Three waste lines and a vapour filter meet in this top part of a bottle cap, made 600 times a year. Its datum is the face that seats on a 29.6 mm neck. Below it the neck's socket has a 24.4 mm O-ring bore from -1 to -3.5 mm, an M24 x 1.5 thread from -3.7 to -11.75 mm, and a funnel from -14 mm into a 19 mm drain. The O-ring is 21.5 x 1.5 mm, squeezed 20%. A loose collar with a 30 mm hole must be stopped at the datum. Provide three 1/4-18 NPT ports that drain by gravity and one upright 1/2-14 NPT port, with clear passages of 8 and 16 mm. Stay within 70 mm across and 65 mm above the datum. Joint torque is 4 N m, and hoses push with 50 N along a port. Contents are water, alcohols and acetonitrile.

Polypropylene suits the liquids. The part is too thick to mould well, so it is turned from bar, then milled, drilled and tapped.

The waste ports tilt 45° on a 40° cone, which drains them and keeps their fittings clear of the filter. Each chamfered mouth needs about 14.9 mm of the cone's 16.6 mm slant, which sets the 63.5 mm rim. Their 11.1 mm passages meet a 17 mm central bore below the filter port, and the threads stay 1.9 mm apart.

A 34 mm stem stops the collar. Below it, a 22 mm groove gives the O-ring its 20% squeeze, and the spigot ends at -14 mm in an 18 mm lip that drips into the drain.

The groove is the weakest section. A 50 N push bends it by 0.72 N m; over 673 mm³ that is 1.1 MPa. A 27 mm hexagon round the filter port takes the 4 N m.

The model, in build123d:

```python
"""Head."""

from math import radians, tan
from build123d import *

VENT_MAJOR = 21.22
VENT_DRILL = 18
PORT_MAJOR = 13.62
PORT_DRILL = 11.1
VENT_THREAD, PORT_THREAD = 16.5, 12.5  # 13.6 and 10.2 of full thread, and the taps' lead of 1.5 threads
NPT_TAPER = 1 / 16
VENT_D, PORT_D = round(VENT_MAJOR - NPT_TAPER * VENT_THREAD, 2), round(PORT_MAJOR - NPT_TAPER * PORT_THREAD, 2)
JOINT_D = 24
RING_BORE = 21.5
GLAND_D, GLAND_W, GLAND_LAND = RING_BORE + 0.5, 2.5, 1  # its groove in the spigot, also the thread's relief
GLAND_END = GLAND_LAND + GLAND_W
HEAD_H = 54
STEM_D = 34
RIM_D, RIM_H = 63.5, 11
SHOULDER_D, CONE_ANGLE = 38, 40
UNDER_ANGLE = 25  # cone under the rim
HEX_AF, HEX_H, HEX_CORNER_R, HEX_EDGE_R = 27, 6.5, 1.5, 0.5
EDGE_R, BLEND_R, VENT_CHAMFER, PORT_CHAMFER = 1, 2, 1.2, 1
PORTS, PORT_TILT = 3, 45
PORT_DEPTH, VENT_DEPTH, CHAMBER_D = 30, 19.5, 17
SPIGOT_L, LIP_D = 14, 18  # the spigot points down and ends in a drip lip, so the waste falls past the joint
SPIGOT_THREAD_END = SPIGOT_L - (JOINT_D - LIP_D) / 2
SHOULDER_Z, VENT_END, CHAMBER_TOP = HEAD_H - HEX_H, HEAD_H - VENT_THREAD, HEAD_H - VENT_DEPTH
RIM_TOP = SHOULDER_Z - (RIM_D - SHOULDER_D) / 2 * tan(radians(CONE_ANGLE))
RIM_Z = RIM_TOP - RIM_H
STEM_H = RIM_Z - (RIM_D - STEM_D) / 2 * tan(radians(UNDER_ANGLE))
PORT_R, PORT_Z = (RIM_D + SHOULDER_D) / 4, (RIM_TOP + SHOULDER_Z) / 2  # midway up the cone
PORT_TURNS = range(0, 360, 360 // PORTS)


def port_place(turn):
    """The middle of an inlet's mouth on the head, with z pointing out of it."""
    return Rot(Z=turn) * Pos(0, -PORT_R, PORT_Z) * Rot(X=PORT_TILT)


def corners(section, *heights):
    """The outer corners of a half section at these heights."""
    return [section.vertices().filter_by_position(Axis.Y, z - 0.01, z + 0.01).sort_by(Axis.X)[-1] for z in heights]


with BuildPart() as head:
    with BuildSketch(Plane.XZ) as body:
        Polygon((0, 0), (STEM_D / 2, 0), (STEM_D / 2, STEM_H), (RIM_D / 2, RIM_Z), (RIM_D / 2, RIM_TOP),
                (SHOULDER_D / 2, SHOULDER_Z), (0, SHOULDER_Z), align=None)
        fillet(corners(body, 0, RIM_Z, RIM_TOP), EDGE_R)
        fillet(corners(body, STEM_H, SHOULDER_Z), BLEND_R)
    revolve()
    # Spigot with its O-ring groove, thread and drip lip
    with BuildSketch(Plane.XZ):
        Polygon((0, 0), (0, -SPIGOT_L), (LIP_D / 2, -SPIGOT_L), (JOINT_D / 2, -SPIGOT_THREAD_END), (JOINT_D / 2, -GLAND_END),
                (GLAND_D / 2, -GLAND_END), (GLAND_D / 2, -GLAND_LAND), (JOINT_D / 2, -GLAND_LAND), (JOINT_D / 2, 0), align=None)
    revolve()
    # Spanner hexagon
    with BuildSketch(Plane.XY.offset(SHOULDER_Z)) as hexagon:
        RegularPolygon(HEX_AF / 2, 6, major_radius=False)
        fillet(hexagon.vertices(), HEX_CORNER_R)
    extrude(amount=HEX_H)
    shoulder, top = head.faces().filter_by(Plane.XY).sort_by(Axis.Z)[-2:]
    fillet(top.edges() + shoulder.inner_wires()[0].edges(), HEX_EDGE_R)
    # Chamber and vent port
    with BuildSketch(Plane.XZ):
        Polygon((0, -SPIGOT_L), (CHAMBER_D / 2, -SPIGOT_L), (CHAMBER_D / 2, CHAMBER_TOP - (VENT_DRILL - CHAMBER_D) / 2),
                (VENT_DRILL / 2, CHAMBER_TOP), (VENT_DRILL / 2, VENT_END), (VENT_D / 2, VENT_END),
                (VENT_D / 2, HEAD_H - VENT_CHAMFER), (VENT_D / 2 + VENT_CHAMFER, HEAD_H), (0, HEAD_H), align=None)
    revolve(mode=Mode.SUBTRACT)
    # Inlet ports
    with Locations(*map(port_place, PORT_TURNS)):
        CounterBoreHole(PORT_DRILL / 2, PORT_D / 2, PORT_THREAD, PORT_DEPTH)
    cone = head.faces().filter_by(GeomType.CONE).filter_by(lambda face: len(face.inner_wires()) == PORTS)[0]
    chamfer(cone.inner_wires().edges(), PORT_CHAMFER)

result = head.part
```
